Design the shaft of a step motor. Positions are from the mounting face, positive into the motor.
- Pulley: 3/8 inch bore with a set screw; the shaft stands out 30.2 mm through an 11 mm hole.
- Two 10 x 30 x 9 mm bearings, inner rings 16.4 mm across, at 2 to 11 mm and 120.5 to 129.5 mm. A spring pushes the rear one forward with 65 N. The preload must not pass through the rotor packs.
- Rotor packs: bore 16 mm, from 19.7 to 110.7 mm, slid on from the rear. Each has a tab 3.99 mm wide that reaches in to 6.7 mm from the axis. Ring magnets between them are magnetised along the axis.
- A wall at 132 mm must stop the shaft after 0.4 mm of travel.
- Loads: 2.8 N m; 89 N sideways at -19 mm; 44 N inward; magnetic side pull of about 9 kN per mm off centre.
- 5,000 a year.

A magnetic shaft would short the ring magnets, so this one is stainless 303, which also turns well.

Stiffness sets the middle. Over 118.5 mm between bearing centres, 15.98 mm gives 76.8EI/L³ = 29 kN/mm before the keyway, three times the magnetic pull. A plain 10 mm bar would give 4.4 and let the rotor snap across.

Each bearing stops on a shoulder of the shaft itself, 16 mm across, which touches only the inner ring. The first pack stops on a 19 mm collar. A 4 mm keyway, open to the rear, takes the tabs. The rear end lies at 131.6 mm, 0.4 mm short of the wall.

The weakest section is the 9.4 mm grinding relief beside the front bearing's shoulder, with 27 MPa in bending and 17 MPa in torsion. A flat 0.8 mm deep and 25.4 mm long takes the pulley's screw. The shaft is turned in a collet with tailstock support, flat and keyway are milled in one set-up, and the seats are ground.

The model, in CadQuery:

```python
"""Shaft. Both bearings stop on its own shoulders, so the rotor's packs have no part in the preload."""

import math
import cadquery as cq

SHAFT_D = 9.52  # 3/8 inch
SHAFT_OUT = 30.2
FLAT_DEPTH = 0.8
FLAT_L = 25.4
FRONT_SEAM = 12.4
REAR_SEAM = 118
SEAM_CHAMFER = 0.3
LEAD_IN = 0.4  # chamfer at seats
WEB_FRONT = 132
BEARING_W = 9
FRONT_BEARING_Z = 2
WAVE_HIGH = 2
SHIM_T = 0.5
END_FLOAT = 0.4  # then a pushed shaft's end meets the wall, with the wave washer at 91 N and still elastic
REAR_BEARING_Z = WEB_FRONT - SHIM_T - WAVE_HIGH - BEARING_W
SHEET_T = 0.5  # laminations
STACKS, SEGMENT_SHEETS = 3, 26  # every magnet has its north side toward the flange
MAGNET_T = 3
SPACER_T = 2
ROTOR_BORE, BOND_PLAY = 16, 0.02
KEYWAY_W = 4
KEYWAY_FLOOR = 6.5
SHOULDER_D = 19  # stops the first pack
ABUTMENT_D, ABUTMENT_L = 16, 2  # touches the front bearing's inner ring only
SEAT_D = 10.004  # middle of k5, for bearings of C3 clearance
RELIEF_W, RELIEF_DEPTH = 1.5, 0.3
CENTRE_D = 2.5  # 60 degree centre holes
SEGMENT_L = SEGMENT_SHEETS * SHEET_T
STACK_PITCH = 2 * SEGMENT_L + MAGNET_T + SPACER_T
CORE_L = STACKS * STACK_PITCH - SPACER_T
CORE_FRONT = (FRONT_SEAM + REAR_SEAM - CORE_L) / 2
SHOULDER_Z = FRONT_BEARING_Z + BEARING_W
SHAFT_END = WEB_FRONT - END_FLOAT


def tan(degrees):
    return math.tan(math.radians(degrees))


def section(points):
    """A half section (radius, z) to revolve about z."""
    return cq.Workplane("XZ").polyline(points).close()


ROTOR_SEAT_R = (ROTOR_BORE - BOND_PLAY) / 2
KEYWAY_START = CORE_FRONT - 0.5  # middle of its round end
SHAFT_FRONT = [(SHAFT_D / 2 - 0.7, -SHAFT_OUT), (SHAFT_D / 2, 0.7 - SHAFT_OUT), (SHAFT_D / 2, 0), (SEAT_D / 2, 1), (SEAT_D / 2, SHOULDER_Z),
               (ABUTMENT_D / 2 - SEAM_CHAMFER, SHOULDER_Z), (ABUTMENT_D / 2, SHOULDER_Z + SEAM_CHAMFER), (ABUTMENT_D / 2, SHOULDER_Z + ABUTMENT_L),
               (SHOULDER_D / 2, SHOULDER_Z + ABUTMENT_L + (SHOULDER_D - ABUTMENT_D) / 2)]
SHAFT_REAR = [(SEAT_D / 2 - LEAD_IN, SHAFT_END), (SEAT_D / 2, SHAFT_END - LEAD_IN), (SEAT_D / 2, REAR_BEARING_Z), (ROTOR_SEAT_R - LEAD_IN, REAR_BEARING_Z),
              (ROTOR_SEAT_R, REAR_BEARING_Z - LEAD_IN), (ROTOR_SEAT_R, CORE_FRONT), (SHOULDER_D / 2 - SEAM_CHAMFER, CORE_FRONT), (SHOULDER_D / 2, CORE_FRONT - SEAM_CHAMFER)]
SHAFT_RELIEFS = [(SEAT_D / 2, SHOULDER_Z - RELIEF_W), (ROTOR_SEAT_R, CORE_FRONT), (SEAT_D / 2, REAR_BEARING_Z)]  # seat radius, front edge

centre_r, centre_depth = CENTRE_D / 2, CENTRE_D / 2 / tan(30)
shaft = section([(0, centre_depth - SHAFT_OUT), (centre_r, -SHAFT_OUT), *SHAFT_FRONT, *reversed(SHAFT_REAR),
                 (centre_r, SHAFT_END), (0, SHAFT_END - centre_depth)]).revolve(360, (0, 0, 0), (0, 1, 0))

for radius, z in SHAFT_RELIEFS:
    relief = cq.Workplane("XY", origin=(0, 0, z)).circle(SHOULDER_D).circle(radius - RELIEF_DEPTH).extrude(RELIEF_W)
    shaft = shaft.cut(relief)

# flat for a set screw
flat = (
    cq.Workplane("XY", origin=(0, SHAFT_D / 2 - FLAT_DEPTH, -SHAFT_OUT))
    .box(SHAFT_D, SHAFT_D, FLAT_L, centered=(True, False, False))
)

# keyway for the laminations' tabs, open to the rear
keyway = (
    cq.Workplane("XZ", origin=(0, KEYWAY_FLOOR, 0))
    .center(0, (KEYWAY_START + SHAFT_END) / 2)
    .slot2D(SHAFT_END - KEYWAY_START + KEYWAY_W, KEYWAY_W, 90)
    .extrude(-SHOULDER_D)
)

result = shaft.cut(flat).cut(keyway)
```
